- One sheet of the fixed core in a brushless motor. A stack 22 mm long carries the coils and the magnets' flux.
- Datum: the motor's axis.
- Outside: eight magnet poles turn round the core, each 36 degrees wide, with their inner faces at 28.4 mm diameter. Keep 0.4 mm of air. They put 0.88 T into the core's rim.
- Inside: a solid steel hub of 14.2 mm, with 0.05 mm of epoxy all round. The hub can't share the alternating flux.
- Winding: 18 equal slots, open outward. Each takes twelve wires of 0.54 mm, fed in one at a time, with a 0.08 mm lining and a 0.13 mm closing strip.
- Flux alternates at up to 250 Hz. Torque is 0.45 N·m on the whole stack.
- 30,500 a year.

Flux at 250 Hz calls for thin silicon steel, so I take 0.35 mm M270-35A with bonding varnish on both sides. At 30,500 sheets a year a progressive die pays. It punches slots and bore together, so they stay true to each other, and blanks the rim last.

Flux sets the steel widths. Parallel teeth of 2.4 mm carry 0.88 x 4.82 / (2.4 x 0.97) = 1.8 T, where 0.97 is the steel's share of the stack. The slots end at a radius of 9.46 mm, which leaves a 2.31 mm yoke at 1.7 T at most. A keyway would cut into that yoke, so the 14.3 mm bore is plain.

The slots have round bottoms and square heads with R0.55 shoulders, which leave room for the wires right under the tooth tips. A 1.0 mm mouth passes one wire at a time, and its inner corners are rounded to R0.2.

The part in CadQuery (millimetres):

```python
"""Lamination."""

import math
import cadquery as cq

BOND_LINE = 0.05
CORE_D = 27.6
SLOTS = 18
SLOT_MOUTH = 1.0
SHEET_T = 0.35
TOOTH_W, TIP_R = 2.4, 0.2  # the teeth carry the magnets' flux at 1.8 T
SLOT_FOOT = 10.0
SLOT_HEAD, SHOULDER_R = 12.6, 0.55  # a square head, with a round shoulder under each tooth tip: how far out their centres lie, and their radius
SLOT_PITCH = 360 / SLOTS
HUB_D = 14.2
CORE_BORE = HUB_D + 2 * BOND_LINE  # plain, since a keyway would narrow the yoke; a jig centres the core on the hub and holds its angle while the epoxy cures


def polar(degrees, radius):
    return radius * math.cos(math.radians(degrees)), radius * math.sin(math.radians(degrees))


def slot_half(radius):
    """From a point on a slot's centre line to the flank of the tooth beside it."""
    return radius * math.sin(math.radians(SLOT_PITCH / 2)) - TOOTH_W / 2


def flank(radius, inset, side=1):
    """The foot of that point on the flank, set in from the steel."""
    x, y = polar(FLANK_ANGLE, slot_half(radius) - inset)
    return radius + x, side * y


SHOULDER_OFF = (slot_half(SLOT_HEAD) - SHOULDER_R) / math.cos(math.radians(SLOT_PITCH / 2))  # from the slot's centre line to a shoulder's centre
FLANK_ANGLE = 90 + SLOT_PITCH / 2  # where a shoulder runs into the flank


def on_head(degrees, inset, side=1):
    """A point on a shoulder of the slot's head, so far from its crown, set in from the steel."""
    x, y = polar(degrees, SHOULDER_R - inset)
    return SLOT_HEAD + x, side * (SHOULDER_OFF + y)


def toothed_ring(outside, bore, thickness):
    """The core: parallel teeth, and square-headed slots that open outward."""
    mouth = (
        cq.Workplane("XY")
        .box(outside / 2, SLOT_MOUTH, thickness, centered=(False, True, False))
        .translate((SLOT_HEAD, 0, 0))
    )
    slot = (
        cq.Workplane("XY")
        .moveTo(*flank(SLOT_FOOT, 0, -1))
        .lineTo(*on_head(FLANK_ANGLE, 0, -1))
        .threePointArc(on_head(45, 0, -1), on_head(0, 0, -1))
        .lineTo(*on_head(0, 0))
        .threePointArc(on_head(45, 0), on_head(FLANK_ANGLE, 0))
        .lineTo(*flank(SLOT_FOOT, 0))
        .threePointArc((SLOT_FOOT - slot_half(SLOT_FOOT), 0), flank(SLOT_FOOT, 0, -1))
        .close()
        .extrude(thickness)
        .union(mouth)
        .edges("|Z")
        .edges(cq.selectors.BoxSelector((SLOT_HEAD, -SLOT_MOUTH, 0), (outside / 2, SLOT_MOUTH, thickness)))
        .fillet(TIP_R)
    )
    return (
        cq.Workplane("XY")
        .circle(outside / 2)
        .circle(bore / 2)
        .extrude(thickness)
        .polarArray(0, 0, 360, SLOTS)
        .cutEach(lambda loc: slot.val().moved(loc))
    )


lamination = toothed_ring(CORE_D, CORE_BORE, SHEET_T)

result = lamination
```
